Where a 22 mm tube with a 19 mm bore slides inside a 22.8 mm bore, its hidden inner end needs a guide that takes up the clearance, so that a person leaning on the toilet frame feels no rattle. The guide must pass a 22.3 mm bush at the outer tube's mouth in both directions, pushed and pulled by hand, and must stay in its tube as it does so. Water that gets in must be able to run through it. Each frame has eight of these joints, or 160,000 a year.

The guide has to be larger than the bore it runs in, yet pass a smaller bush, so it must spring. Polypropylene bends that far without cracking, and is cheap to mould.

Six fingers, 1.5 mm thick up to the crest and 0.7 mm at the tip, and parted by 1.5 mm slits, stand on a flange the size of the tube. Their crest is 23.0 mm across, so they press on the 22.8 mm bore with 0.1 mm a side. At the bush each springs in by 0.35 mm. They taper from the crest to 21.6 mm at the tip and to 22 mm at the flange, which gives a ramp in each direction. They end 12 mm beyond the tube.

A 12 mm shank holds the plug in its tube. Sixteen ribs stand out to 19.5 mm and crush in the 19 mm bore, so the grip doesn't hang on the tube's tolerance. A 16 mm hole runs right through for water.

The model, in FreeCAD:

```python
"""Guide plug. The shank is pressed into the inner tube, whose end meets the flange at z = 0; a slit cone of fingers stands on the flange."""

from math import radians, tan
import FreeCAD as App
import Part
from FreeCAD import Vector

INNER_D = 22
INNER_WALL = 1.5
SEAT_TIGHT = 0.1
RIBS, RIB_R, CRUSH, RAMP_H = 16, 0.8, 0.25, 2
SHANK_H, PLUG_BORE, FLANGE_T = 12, 16, 2
CREST_D, CREST_AT, PLUG_TIP_D, PLUG_H = 23, 9, 21.6, 12  # the fingers press on the bore, and spring in to pass the bush
FINGERS, FINGER_T, SLIT_W = 6, 1.4, 1.5
DRAFT, SEAT_DRAFT, RIB_DRAFT = 1, 0.5, 0.75
INNER_BORE = INNER_D - 2 * INNER_WALL

Z_AXIS = Vector(0, 0, 1)


def crush_ribs(radius, length, side):
    """Ribs from z = 0 on a seat of that radius: down a shank for side 1, up a bore for -1."""
    sections = []
    for r, z in [
        (RIB_R, 0),
        (RIB_R - (length - RAMP_H) * tan(radians(RIB_DRAFT)), -side * (length - RAMP_H)),
        (RIB_R / 4, -side * length),
    ]:
        sections.append(Part.makePolygon([
            Vector(r, 0, z), Vector(0, r, z), Vector(-r, 0, z), Vector(0, -r, z), Vector(r, 0, z),
        ]))
    rib = Part.makeLoft(sections, True, True)
    rib = rib.translated(Vector(radius + side * (CRUSH - RIB_R), 0, 0))
    return [rib.rotated(Vector(0, 0, 0), Z_AXIS, i * 360 / RIBS) for i in range(RIBS)]


seat_r = (INNER_BORE + SEAT_TIGHT) / 2
shank = Part.makeCone(
    seat_r, seat_r - SHANK_H * tan(radians(SEAT_DRAFT)), SHANK_H, Vector(0, 0, 0), Vector(0, 0, -1)
).fuse(crush_ribs(INNER_BORE / 2, SHANK_H, 1))

profile = [
    (0, 0), (INNER_D / 2, 0), (CREST_D / 2, CREST_AT), (PLUG_TIP_D / 2, PLUG_H), (CREST_D / 2 - FINGER_T, PLUG_H),
    (INNER_D / 2 - FINGER_T, FLANGE_T), (0, FLANGE_T), (0, 0),
]
cone = Part.Face(Part.makePolygon([Vector(x, 0, z) for x, z in profile])).revolve(Vector(0, 0, 0), Z_AXIS, 360)

bore_h = SHANK_H + FLANGE_T
bore = Part.makeCone(
    PLUG_BORE / 2, PLUG_BORE / 2 + bore_h * tan(radians(SEAT_DRAFT)), bore_h, Vector(0, 0, -SHANK_H)
)

slit_x = INNER_D / 2 - 2 * FINGER_T
slit_top = SLIT_W / 2 + PLUG_H * tan(radians(DRAFT))
slit = Part.Face(Part.makePolygon([
    Vector(slit_x, -SLIT_W / 2, FLANGE_T),
    Vector(slit_x, SLIT_W / 2, FLANGE_T),
    Vector(slit_x, slit_top, FLANGE_T + PLUG_H),
    Vector(slit_x, -slit_top, FLANGE_T + PLUG_H),
    Vector(slit_x, -SLIT_W / 2, FLANGE_T),
])).extrude(Vector(4 * FINGER_T, 0, 0))
slits = [slit.rotated(Vector(0, 0, 0), Z_AXIS, (180 + i * 360) / FINGERS) for i in range(FINGERS)]

result = shank.fuse(cone).cut(bore).cut(slits).removeSplitter()
Part.show(result)
```
